We need 300 right-hand walls a year for a pass box 590 mm deep and 1030 high, each with a front and a rear post that put the door bay's edge 96 in from the side and end at a door seat 35 behind the face. With heights from the lower edge, the rear bay edge takes two hinges, centred at 176.25 and 438.25, each on three M4 screws 24 apart and 11 behind the face, and a 16 x 2 tenon at 589.2 to 591.2, centred 16 behind the face; the rear post takes an M16 gland at 960, 48 in, and the front post a keeper on M4 screws at 317 and 359, 66.5 and 80.5 in. The 9.7 kg door's centre of mass hangs 265 from its hinge axis, the wall is wiped with alcohol or peroxide, and a hoist limits the whole box to 110 kg.

Wall, posts and jambs are one sheet of 1.2 mm stainless 304, laser-cut and folded four times, so no seam runs down the visible corners. The jambs are folded first, then the posts.

The gauge is set by weight. The blank is about 0.85 x 1.03 m, so it weighs 0.88 m² x 1.2 mm x 7.9 = 8.3 kg; 2 mm would add over 5 kg to a box that must stay within the hoist's limit.

The open door pulls its upper hinge sideways with 95 N x 265 / 262 = 96 N. An M4 thread would find only 1.2 / 0.7 = 1.7 turns in this skin, so the hinge and keeper holes are plain 4.5 mm clearance holes, for threads in something thicker behind.

The tenon's slot is 16.15 x 2.15, which locates the tenon before it is welded. The gland's hole is 16.2.

The part in FreeCAD (millimetres):

```python
"""Right side."""

import FreeCAD as App
import Part
from FreeCAD import Vector

WIDTH, HEIGHT = 690, 1030
DEPTH = 590
SKIN = 1.2
PLATE = 2
SEAM = 0.15  # fitting gap at a welded edge
POST_W = 96
REBATE = 35  # from the face back to the door's seat
CLEAR = {3: 3.4, 4: 4.5, 6: 6.6}  # clearance holes
WASHER_T = 0.8
DOOR_W = 491
HINGE_Z = (212, 474)
KNUCKLE_L = 69.5
BUSH_FLANGE = 2
LEAF_SCREW_DEPTH = 11
LEAF_SCREWS = (-24, 0, 24)
LEAF_MID = (BUSH_FLANGE + KNUCKLE_L) / 2
LATCH_Z = 338
LATCH_SCREW_Y = 21
KEEPER_SCREWS = [(x, y) for x in (19, 33) for y in (-LATCH_SCREW_Y, LATCH_SCREW_Y)]
PANEL_H = 386
PANEL_Z = 785
PIVOT_TAB_W = 16
PIVOT_TAB_DEPTH = 16
PANEL_FOOT = PANEL_Z - PANEL_H / 2
GLAND_Z = 960
GLAND_D = 16


def rounded_box(length, width, height, corner, radius):
    """A box with its upright edges rounded."""
    box = Part.makeBox(length, width, height, corner)
    uprights = [e for e in box.Edges if e.BoundBox.ZLength > height / 2]
    return box.makeFillet(radius, uprights)


hole_d = GLAND_D
hole_heights = [GLAND_Z]

face, seat = DEPTH / 2, DEPTH / 2 - REBATE

# folded sheet, open between the two seats
outside = rounded_box(POST_W, DEPTH, HEIGHT, Vector(0, -face, 0), 2 * SKIN)
inside = rounded_box(POST_W - 2 * SKIN, DEPTH - 2 * SKIN, HEIGHT, Vector(SKIN, SKIN - face, 0), SKIN)
opening = Part.makeBox(3 * SKIN, 2 * seat, HEIGHT, Vector(POST_W - 2 * SKIN, -seat, 0))
part = outside.cut(inside).cut(opening)

cutters = []

# hinge leaf screws
for z in HINGE_Z:
    for s in LEAF_SCREWS:
        start = Vector(POST_W - 2 * SKIN, LEAF_SCREW_DEPTH - face, z - LEAF_MID + s)
        cutters.append(Part.makeCylinder(CLEAR[4] / 2, 3 * SKIN, start, Vector(1, 0, 0)))

# pivot tab slot
slot_w = PIVOT_TAB_W + SEAM
cutters.append(Part.makeBox(
    3 * SKIN, slot_w, PLATE + SEAM,
    Vector(POST_W - 1.5 * SKIN, PIVOT_TAB_DEPTH - face - slot_w / 2, PANEL_FOOT - WASHER_T - PLATE)))

# keeper screws
for x, y in KEEPER_SCREWS:
    start = Vector((WIDTH - DOOR_W) / 2 - x, face - 2 * SKIN, LATCH_Z + y)
    cutters.append(Part.makeCylinder(CLEAR[4] / 2, 3 * SKIN, start, Vector(0, 1, 0)))

# gland holes
for z in hole_heights:
    start = Vector(POST_W / 2, -face - SKIN, z)
    cutters.append(Part.makeCylinder(hole_d / 2 + 0.1, 3 * SKIN, start, Vector(0, 1, 0)))

result = part.cut(cutters)
Part.show(result)
```
